Design the housing of a bicycle's stick gear shifter. The datum is the lever's pivot axis and the flat pad that the housing is fixed to. Angles count from the lever's first position, positive away from its swing.

- Pad: 16 x 23 mm, with an M6 thread at its centre. Its long side points to -130 degrees.
- Lever: a 3 mm plate with a 47 mm disc, a 10.2 mm bore and a 9 mm wide arm. It must swing 60 degrees and stop firmly at both ends.
- A 6 mm ball on a spring, 5.8 mm in diameter and 8.6 mm long, presses on the lever's underside at 17.5 mm, opposite the arm.
- A 4 mm cable casing ends 23 mm out at 40 degrees, with its 1.2 mm wire 3.5 mm under the lever. The wire hangs in the lever 13 mm out, at 120 degrees in the first position.
- On top: a 0.8 mm wave washer and a 54 mm cover.

Expect 40 N on the knob, 83 mm out. It is visible, in the rain, with the pivot axis level and 99 degrees pointing down. 20,000 a year.

Pivot, stops, ball pocket and cable stop all have to sit in exact places round one axis, so I cast them in one piece. At 20,000 a year a die pays, and zinc fills 2 mm walls and takes chrome well.

The cup is 54 mm across and 17 mm high. Its hollow pivot is 10 mm in diameter, with a shoulder at 13.2 mm: lever and wave washer fill the remaining 3.8 mm up to the cover. A screw goes down through the pivot into the pad.

A window in the rim, as wide as the arm and its 60 degree swing together, lets the arm out, and its two sides are the stops. The ball's pocket opens from 6 to 6.5 mm for draft. A boss at 38 degrees has a 4.4 mm notch for the casing and a 2 mm one for the wire. If they pointed at the pivot, the wire would bend 25 to 36 degrees over the boss's sharp edge and fray there. From the casing's end, the line to the wire's eye runs at 6 to 18 degrees as the lever swings. So both notches run at 13 degrees through that end, and the wire bends less than 8 degrees. The boss stands 2 degrees to one side of the casing's end, where it joins the rim on both sides of the notch. The casing leaves the case 4 degrees below level: I ask whoever lays it along the frame to start it that way and turn it down in a wide bend.

A push of 40 N at 83 mm turns the case with 3.3 N m. Two ribs underneath, 23.6 mm apart, straddle the 23 mm pad, so that the screw's friction needn't hold this alone.

The cup lies on its side with its window upward. Without a drain, rain would stand 11 mm deep in it, round the lever's edge. A 4 mm wide notch through the rim at 99 degrees, its lowest point, lets the water out. It goes 0.3 mm into the floor, so that the fillet there leaves no sill.

The model, in FreeCAD:

```python
"""Shifter case."""

import math

import FreeCAD as App
import Part
from FreeCAD import Vector


def polar(radius, angle):
    return radius * math.cos(math.radians(angle)), radius * math.sin(math.radians(angle))


STUB_ANGLE = 139
SHIFT_ANGLE, SHIFT_STEP, SHIFT_CLAMP_H, SHIFT_PAD_W = 9, 30, 23, 16
CASE_D = 54
CASE_H = 17
CASE_WALL = 2
PIVOT_D = 10
CASE_RIB, CASE_RIB_PITCH = (3, SHIFT_PAD_W, 2.5), SHIFT_CLAMP_H + 3.6
LEVER_T = 3
LEVER_W = 9
WAVE_H = 0.8
THRUST = CASE_H - WAVE_H - LEVER_T
DETENT_R = 17.5
BALL_D = 6
CASING_D = 4
CASING_SEAT = 23
CABLE_NOTCH = 40
CABLE_WAY = 13  # the notches run through the casing's end, toward the wire's eye
CABLE_BOSS = 38  # here the boss joins the rim on both sides of its notch
DRAIN_ANGLE, DRAIN_W = 99, 4  # the cup's lowest point on the bicycle
CABLE_Z = THRUST - 3.5
FLARE = CASE_H * math.tan(math.radians(1))  # the cuts widen upwards by 1 degree a side

ORIGIN, Z_AXIS = Vector(0, 0, 0), Vector(0, 0, 1)


def turned(*profile):
    """A round piece from its half section, as (radius, z)."""
    points = [Vector(r, 0, z) for r, z in profile]
    return Part.Face(Part.makePolygon(points + points[:1])).revolve(ORIGIN, Z_AXIS, 360)


def window(width, swing, reach):
    """The room that an arm sweeps from x through an angle; its two sides are the arm's stops."""
    points = [ORIGIN] + [Vector(*polar(reach, a), 0) for a in sorted((0, swing / 2, swing))]
    outline = Part.makePolygon(points + points[:1])
    bottom = outline.makeOffset2D(width / 2)
    top = outline.makeOffset2D(width / 2 + FLARE).translated(Vector(0, 0, CASE_H))
    return Part.makeLoft([bottom, top], True, True)


def rectangle(length, width, x, z):
    """A level rectangle, centred at x."""
    a, b = length / 2, width / 2
    corners = [(-a, -b), (a, -b), (a, b), (-a, b), (-a, -b)]
    return Part.makePolygon([Vector(x + u, v, z) for u, v in corners])


def notch(length, width, x, z, angle=CABLE_WAY, start=polar(CASING_SEAT, CABLE_NOTCH)):
    """A flared slot at an angle, centred at x from its start, with its floor at z; along the cable, unless told otherwise."""
    bottom = rectangle(length, width, x, z)
    top = rectangle(length + 2 * FLARE, width + 2 * FLARE, x, z + CASE_H)
    slot = Part.makeLoft([bottom, top], True, True)
    return slot.rotated(ORIGIN, Z_AXIS, angle).translated(Vector(*start, 0))


outer, inner = CASE_D / 2, CASE_D / 2 - CASE_WALL
part = turned((4, 0), (outer - 0.5, 0), (outer, CASE_H), (inner, CASE_H), (inner - 0.5, CASE_WALL), (4, CASE_WALL))
corner = [e for e in part.Edges if isinstance(e.Curve, Part.Circle) and abs(e.Curve.Radius - (inner - 0.5)) < 1e-6]
part = part.makeFillet(1, corner)
part = part.cut(window(LEVER_W, -2 * SHIFT_STEP, CASE_D).translated(Vector(0, 0, THRUST - 0.3)))

# the drain, a little into the floor so that no sill is left
part = part.cut(notch(6, DRAIN_W, CASE_D / 2 - 1, CASE_WALL - 0.3, DRAIN_ANGLE, (0, 0)))

# the casing's stop
part = part.fuse(Part.makeCone(3.9, 3.6, THRUST - 1.3, Vector(*polar(CASING_SEAT - 0.5, CABLE_BOSS), 1)))
part = part.cut(notch(10, CASING_D + 0.4, 5, CABLE_Z - 2.5))
part = part.cut(notch(10, 2, 0, CABLE_Z - 1.5))

part = part.fuse(
    turned((3.5, 0), (7.4, 0), (7, THRUST), (PIVOT_D / 2, THRUST), (PIVOT_D / 2 - 0.08, CASE_H), (3.2, CASE_H))
)

# the pocket of ball and spring
pocket = Part.makeCone(5.2, 4.8, THRUST - 1.3, Vector(-DETENT_R, 0, 1))
bore = Part.makeCone(BALL_D / 2, BALL_D / 2 + 0.25, THRUST, Vector(-DETENT_R, 0, 1))
part = part.fuse(pocket).cut(bore)

# ribs that straddle the pad
ribs = [
    Part.makeBox(*CASE_RIB, Vector(x - CASE_RIB[0] / 2, -CASE_RIB[1] / 2, -CASE_RIB[2])).rotated(
        ORIGIN, Z_AXIS, SHIFT_ANGLE - STUB_ANGLE
    )
    for x in (-CASE_RIB_PITCH / 2, CASE_RIB_PITCH / 2)
]

result = part.multiFuse(ribs).removeSplitter()
Part.show(result)
```
